These sheets form the 18 mm long stator core of a 100 W servo motor that gives 0.955 N m at peak and runs at 200 Hz at rated speed. About the motor axis, the core is shrunk into an aluminium frame bored 54 JS7 and surrounds an eight-pole rotor of 27.1 mm, with at least 0.4 mm of air between them. It carries twelve coils, each of 138 turns of wire 0.35 mm thick over its enamel, laid on 0.25 mm slot paper by a needle that needs a 1.2 mm lane between coils, and 720,000 sheets are needed a year.

At 720,000 sheets a year a progressive die pays for itself, cutting 0.5 mm M400-50A; 36 sheets make the 18 mm.

A 28 mm bore leaves 0.45 mm round the rotor. The outside is 54.08 ±0.04 mm, for a shrink fit of 0.08 mm in the frame, and of 0.025 mm at the least. On this diameter aluminium outgrows steel by 0.0006 mm per kelvin, so the loosest core comes free at about 60 °C. The resin cast round the coils, which also bonds to 2.7 mm of the frame's bore, then holds the 0.955 N m at a shear of 0.08 N/mm². Twelve teeth 3.6 mm wide leave each coil side 20.7 mm² inside paper and lane. The 138 turns take 138 × π/4 × 0.35² = 13.3 mm², or 64%, which a needle can lay. The slot mouths are 1.8 mm wide to let it in.

Behind the slots at least 2.5 mm of iron remains. A tooth's flux splits two ways there, so this ring needs less width than the tooth. A 1.6 mm notch in the rim, behind one tooth, lines the sheets up on the stacking jig.

The model, in CadQuery:

```python
"""Stator lamination."""

import math
import cadquery as cq

SLOTS = 12
SHEET_T = 0.5
STATOR_D, STATOR_BORE, SHRINK_FIT = 54, 28, 0.08
TOOTH_W, SHOE_R, SLOT_FLOOR, SLOT_MOUTH = 3.6, 14.9, 23.65, 1.8
TOOTH_ANGLE = -15  # the first tooth; a slot then lies on +x, the side of the motor's leads
STACK_NOTCH_D = 1.6


def tan(degrees):
    return math.tan(math.radians(degrees))


def polar(radius, angle):
    return radius * math.cos(math.radians(angle)), radius * math.sin(math.radians(angle))


def turned_by(points, angle):
    c, s = polar(1, angle)
    return [(x * c - y * s, x * s + y * c) for x, y in points]


def slot_side():
    """One side of the slot at +15 degrees from a tooth on x, from its mouth to the middle of its floor."""
    half = 180 / SLOTS
    flank = TOOTH_W / 2
    return [
        (SHOE_R, SHOE_R * tan(half) - SLOT_MOUTH / 2 / polar(1, half)[0]),
        (SHOE_R, flank),
        (SLOT_FLOOR, flank),
        (SLOT_FLOOR, SLOT_FLOOR * tan(half)),
    ]


def slot_outline():
    """The whole slot, centred on x, open at both ends of the list."""
    side = turned_by(slot_side(), -180 / SLOTS)
    return side + [(x, -y) for x, y in side[-2::-1]]


def open_slot():
    inner = STATOR_BORE / 2 - 1
    return [(inner, -SLOT_MOUTH / 2), *slot_outline(), (inner, SLOT_MOUTH / 2)]


SLOT_ANGLES = [TOOTH_ANGLE + 360 * (k + 0.5) / SLOTS for k in range(SLOTS)]
STACK_NOTCH_AT = polar(STATOR_D / 2, TOOTH_ANGLE)

sheet = (
    cq.Workplane("XY")
    .circle((STATOR_D + SHRINK_FIT) / 2)
    .circle(STATOR_BORE / 2)
    .extrude(SHEET_T)
)

slot = cq.Workplane("XY").polyline(open_slot()).close().extrude(SHEET_T)
for angle in SLOT_ANGLES:
    sheet = sheet.cut(slot.rotate((0, 0, 0), (0, 0, 1), angle))

# lines the sheets up on the stacking jig
notch = cq.Workplane("XY").moveTo(*STACK_NOTCH_AT).circle(STACK_NOTCH_D / 2).extrude(SHEET_T)

result = sheet.cut(notch)
```
